- End plate of a toy catapult's box. It squares the two side walls and limits the trigger's swing. 30,000 a year.
- Datum: centreline y = 0; heights v from the platform's pivot, mm. Neighbouring plates are 2.5 thick.
- Side walls, mid-planes y ±8.25: each sends back a tab 14 high at v 21.5.
- Shelf: a tail 11 wide at v 32.25.
- Bottom plate, top at v −5: a crosswise slot for 11 mm on the centreline.
- Two roof strips, underside v 45: each has a crosswise slot for 6 mm at y ±6.5.
- The trigger, 4 thick, passes through on the centreline. Its tail fills v −1 to 8 at rest and rises to 10 where it passes this plate. A spur below it swings back against this plate's lower end.
- Light finger loads only.
- It goes on before the bottom plate and roof strips, without glue.

Bottom plate and roof strips go on later, so they can do the holding. This plate has a tab at its foot and two prongs on top that those parts capture, and it needs no ring of its own.

It is laser-cut from 2.5 mm MDF. Two upright slots take the walls' tabs and one level slot takes the shelf's tail, which together hold the box square.

The trigger's slot is 4.4 mm wide, so it guides the tail with 0.2 mm a side. It runs from v −2.5 to 15.75, clear of the tail at both ends of its swing. The board left below the slot is what the spur meets, so the same plate is the trigger's stop.

The outline widens to 27 mm round the wall slots, which leaves about 4 mm of board outside them, and to 35 mm under the roof strips.

The part in CadQuery (millimetres):

```python
"""Rear wall, drawn flat: x is the brief's y, y is its height v, and z runs through the board."""

import cadquery as cq

THIN, THICK = 2.5, 4.0
PLAY = 0.2  # a slot is this much larger than its tab
RUN = 0.2  # gap a side between faces that guide each other
FLOOR_UNDER = 14.5
FLOOR_TOP, FLOOR_MID = FLOOR_UNDER + THIN, FLOOR_UNDER + THIN / 2
CHANNEL = 14.0  # takes a 13 mm foam dart
WALL_Y = (CHANNEL + THIN) / 2
WALL_TOP = 45.0
LEG_UNDER = -5.0
SHELF_UNDER = FLOOR_TOP + CHANNEL
SHELF_MID = SHELF_UNDER + THIN / 2
REAR_TAB_Y, REAR_TAB_WIDE = 21.5, 14.0
SHELF_TAIL = 11.0
STRIP_REAR_Y = 18.0
PRONG_Y = 6.5
PRONG_WIDE = 6.0
REAR_WALL_TAB = 11.0
BOTTOM_WIDE = 27.0
TAIL_UNDER = -1.0
TAIL_FREE = 1.5  # under the tail, in the rear wall's slot
SIDES = (-1, 1)


def about_y(*half):
    return [*half, *[(-c[0], *c[1:]) for c in reversed(half) if c[0]]]


prong_in, prong_out, wide, leg = PRONG_Y - PRONG_WIDE / 2, PRONG_Y + PRONG_WIDE / 2, BOTTOM_WIDE / 2, WALL_Y + THIN
tail_low = TAIL_UNDER - TAIL_FREE

# a third number rounds that corner
corners = about_y(
    (REAR_WALL_TAB / 2, LEG_UNDER - THIN), (REAR_WALL_TAB / 2, LEG_UNDER), (leg, LEG_UNDER, 1), (leg, 12, 2), (wide, 14, 2), (wide, 34, 2),
    (leg, 35.5, 1), (leg, 39, 1.5), (STRIP_REAR_Y - 0.5, 42, 1.5), (STRIP_REAR_Y - 0.5, WALL_TOP, 1),
    (prong_out, WALL_TOP), (prong_out, WALL_TOP + THIN), (prong_in, WALL_TOP + THIN), (prong_in, WALL_TOP),
)

wall = (
    cq.Workplane("XY")
    .polyline([c[:2] for c in corners])
    .close()
    .pushPoints([(side * WALL_Y, REAR_TAB_Y) for side in SIDES])
    .rect(THIN + PLAY, REAR_TAB_WIDE + PLAY)
    .pushPoints([(0, SHELF_MID)])
    .rect(SHELF_TAIL + PLAY, THIN + PLAY)
    .pushPoints([(0, (tail_low + FLOOR_MID) / 2)])
    .rect(THICK + 2 * RUN, FLOOR_MID - tail_low)
    .extrude(THIN / 2, both=True)
)

for x, y, radius in (c for c in corners if len(c) == 3):
    wall = wall.edges("|Z").edges(cq.selectors.NearestToPointSelector((x, y, 0))).fillet(radius)

result = wall
```
